- Job: let one infrared receiver see the dock when it lies to the left and the other when it lies to the right, from behind the bumper window of a robot vacuum cleaner.
- Datum: the centre of the hood's front; x sideways, y up, depth rearward.
- It drops from above into a slot in the bumper. At its foot, y = -4, the slot is 16.1 wide and 1.1 thick; behind it the opening is 14.4 wide.
- A sensor board stands on top of it, from y = 4 up.
- In front of it the bumper has an opening for each tunnel, from x = ±1.5 to ±6.5, with a black wall between them. The wall runs 3.1 forward, to the window.
- Behind it sits a board 18 × 12 × 1 with the receivers at x = ±3.3 and two 1.3 mm holes at x = 0, y = ±2. Solder joints round the receivers stand up to 0.5 proud.
- No load but knocks; indoor dust.
- 100,000 a year.

The two views have to be kept apart right up to the receivers, so the hood is two tunnels with a wall between them. The wall is 1.2 mm at the front and slightly thicker at the rear, because the tunnels narrow toward the board for the mould's core. Black ABS stops infrared and moulds cleanly at this size.

The hood alone does not tell left from right: from the board's face, 6 mm behind the front, each receiver sees atan(2.7 / 6) = 24° to either side. The bumper's wall ends 9.1 mm ahead of the board and cuts the view across to atan((3.3 - 1.5) / 9.1) = 11°; the opening's outer edge leaves atan((6.5 - 3.3) / 9.1) = 19° outward. So both receivers see a dock within 11° of straight ahead, and only one sees it from 11° to 19°.

A flange of 16 × 8 × 1 mm fits the slot, and its 8 mm height fills the space up to the sensor board. The body behind it is 14.2 mm wide, which passes the 14.4 mm opening, and 5 mm deep. Two 1.2 mm pegs enter the board's holes and set the receivers square behind their tunnels. Shallow recesses, 0.6 mm deep, clear the solder joints, so the board lies flat on the rear face.

The model, in FreeCAD:

```python
"""Dock hood. Two tunnels beside a septum, so that one receiver sees the dock to the left and one to the right.

z points forward from the flange's rear face, so the hood's front, from which the brief measures, lies at z = 1.
"""

import math

import FreeCAD as App
import Part
from FreeCAD import Vector

DEEP_DRAFT = 0.6
SENSOR = (16, 8, 1)
HOOD = (14.2, 5)
DOCK_BOARD = (18, 12, 1)
DOCK_PAIR = 6.6
DOCK_PEGS = [(0, -2), (0, 2)]


def outline(x0, x1, y0, y1, z):
    return Part.makePolygon([Vector(x0, y0, z), Vector(x1, y0, z), Vector(x1, y1, z), Vector(x0, y1, z), Vector(x0, y0, z)])


def box(x0, x1, y0, y1, z0, z1):
    return Part.makeBox(x1 - x0, y1 - y0, z1 - z0, Vector(x0, y0, z0))


def drafted(x0, x1, y0, y1, z0, z1, draft):
    """A prism that has the outline at z0 and narrows toward z1."""
    inset = abs(z1 - z0) * math.tan(math.radians(draft))
    return Part.makeLoft([outline(x0, x1, y0, y1, z0),
                          outline(x0 + inset, x1 - inset, y0 + inset, y1 - inset, z1)], True, True)


def rod(at, d, z0, z1):
    return Part.makeCylinder(d / 2, z1 - z0, Vector(at[0], at[1], z0))


def paired(*solids):
    """Features of the left side, with their twins on the right."""
    return [*solids, *(s.mirror(Vector(0, 0, 0), Vector(1, 0, 0)) for s in solids)]


(width, depth), (length, height, flange) = HOOD, SENSOR

hood = box(-length / 2, length / 2, -height / 2, height / 2, 0, flange)
hood = hood.multiFuse([
    drafted(-width / 2, width / 2, -height / 2, height / 2, 0, -depth, DEEP_DRAFT),
    *(rod(at, 1.2, -depth - DOCK_BOARD[2], -depth) for at in DOCK_PEGS),
]).removeSplitter()

tunnel = drafted(0.6, width / 2 - 1.1, 1.2 - height / 2, height / 2 - 1.2, flange, -depth, DEEP_DRAFT)
leads = box(DOCK_PAIR / 2 - 2, DOCK_PAIR / 2 + 2, -height / 2, height / 2, -depth, 0.6 - depth)  # room for the receivers' leads
for tool in paired(tunnel, leads):
    hood = hood.cut(tool)

result = hood.removeSplitter()
Part.show(result)
```
